We need a cover for the underside of a steering servo, 3,000 a year at low cost. It sees dust and knocks, but no gear load.

Measure in mm from the middle of its underside. It meets a metal case of 41 × 20, corner radius 1.5, at z 5.5. Four M2 screws with 3.0 heads, 0.6 high, come from below at (±18, ±7.5); no head may stand out. Round the two at x +18, the case has dowels of 3.3 diameter that reach down to z 4.7. Two 1.8 studs at (−3.4, ±8.0) reach as deep.

A circuit board, 37 × 16.8 × 0.8, lies with its underside at z 2.3 and has parts on both faces. It is cut away to radius 2.8 about each screw and has a notch of radius 1 in the middle of each long side. Foam between it and the motor presses it down. The motor, 17.4 in diameter, stands upright at (−10, 0) and reaches down into the cover to z 3.8. A rubber-sleeved lead passes the +x end through a 6 × 3 opening centred on z 5.5.

Milling 3,000 of these would cost more than a simple mould, so the cover is moulded in PA6-GF30. Every feature draws along z, with 1 degree of draft on the walls, and the mould needs only two halves. The lead's opening helps here: its lower half is an open notch in the rim.

The floor and long walls are 1.0 mm thick, the end walls 1.2. The studs stand 0.1 mm inside the long walls and keep them from bowing in.

Twelve ledges, each 0.8 mm thick, carry the board's edge at z 2.3 and leave 1.3 mm under it for parts. Two pegs stand in the side notches and, with the screw posts at the +x end, hold it lengthwise.

Posts round the screws take the clamping force. Those with dowels are 5 mm across, the others 4, because the dowel seats are 3.5 mm wide. The heads sink into recesses 0.8 mm deep and stay 0.2 mm below the surface.

The model, in CadQuery:

```python
"""Bottom cover."""

import cadquery as cq

LENGTH, WIDTH, CORNER_R, WALL = 41.0, 20.0, 1.5, 1.2
COVER_Z = 5.5
COVER_EDGE_R = 0.5
CASE_HOLE_D = 2.2
HEAD_ROOM_D = 3.3
CASE_SCREWS = [(end * 18.0, side * 7.5) for end in (-1, 1) for side in (-1, 1)]
CASE_SCREW_Z = 0.8
DOWELS, DOWEL_D, DOWEL_H = CASE_SCREWS[2:], 3.3, 0.8  # hollow spigots round two case screws
DRAFT, COVER_WALL, COVER_POST_R, SEAT_POST_R, DOWEL_PLAY = 1.0, 1.0, 2.0, 2.5, 0.2
BOARD_Z = 2.3
BOARD_T = 0.8
BOARD_FILLET = 0.5
BOARD_TOP_Z = BOARD_Z + BOARD_T
LEDGE_XS, END_LEDGE_YS, RIB_T, LEDGE_REACH, END_LEDGE_REACH, PEG_REACH, FLOOR_R = (-13.0, -7.0, 4.0, 13.0), (-2.5, 2.5), 0.8, 1.6, 1.8, 1.35, 0.3
NECK = (6.0, 3.0)
NOTCH_R = 1.0


def level(z):
    return cq.Workplane("XY", origin=(0, 0, z))


def post(d, z0, z1, at=((0, 0),)):
    """Upright cylinders from z0 to z1."""
    return level(z0).pushPoints(at).circle(d / 2).extrude(z1 - z0)


def cover_blank():
    outline = cq.Sketch().rect(LENGTH, WIDTH).vertices().fillet(CORNER_R).reset()
    return (
        level(COVER_Z)
        .placeSketch(outline)
        .extrude(-COVER_Z, taper=DRAFT)
        .faces("<Z")
        .edges()
        .fillet(COVER_EDGE_R)
    )


def cover_room():
    """What the mould's core forms: the room round the screw posts, ledges and pegs, the lead's notch and the spigots' seats."""
    end, side = LENGTH / 2 - WALL, WIDTH / 2 - COVER_WALL
    outline = (
        cq.Sketch()
        .rect(2 * end, 2 * side)
        .push(CASE_SCREWS[:2])
        .circle(COVER_POST_R, mode="s")
        .reset()
        .push(DOWELS)
        .circle(SEAT_POST_R, mode="s")
        .reset()
        .clean()
        .vertices()
        .fillet(BOARD_FILLET)
        .reset()
    )
    room = (
        level(COVER_Z)
        .placeSketch(outline)
        .extrude(COVER_WALL - COVER_Z, taper=DRAFT)
        .faces("<Z")
        .edges()
        .fillet(FLOOR_R)
    )
    for xs, reach, top in ((LEDGE_XS, LEDGE_REACH, BOARD_Z), ((0,), PEG_REACH, BOARD_TOP_Z)):
        room = room.cut(
            level(COVER_WALL)
            .pushPoints([(x, way * side) for x in xs for way in (-1, 1)])
            .slot2D(2 * reach, RIB_T, 90)
            .extrude(top - COVER_WALL)
        )
    room = room.cut(
        level(COVER_WALL)
        .pushPoints([(way * end, y) for y in END_LEDGE_YS for way in (-1, 1)])
        .slot2D(2 * END_LEDGE_REACH, RIB_T)
        .extrude(BOARD_Z - COVER_WALL)
    )
    # the notch in the end wall that the lead passes, centred on the lead
    notch = (
        cq.Workplane("XY")
        .box(2 * WALL, *NECK)
        .edges("|X")
        .fillet(NOTCH_R)
        .translate((end, 0, COVER_Z))
    )
    seats = post(DOWEL_D + DOWEL_PLAY, COVER_Z - DOWEL_H - DOWEL_PLAY, COVER_Z, DOWELS)
    return room.union(notch).union(seats)


result = (
    cover_blank()
    .cut(cover_room())
    .cut(post(CASE_HOLE_D, 0, COVER_Z, CASE_SCREWS))
    .cut(post(HEAD_ROOM_D, 0, CASE_SCREW_Z, CASE_SCREWS))
)
```
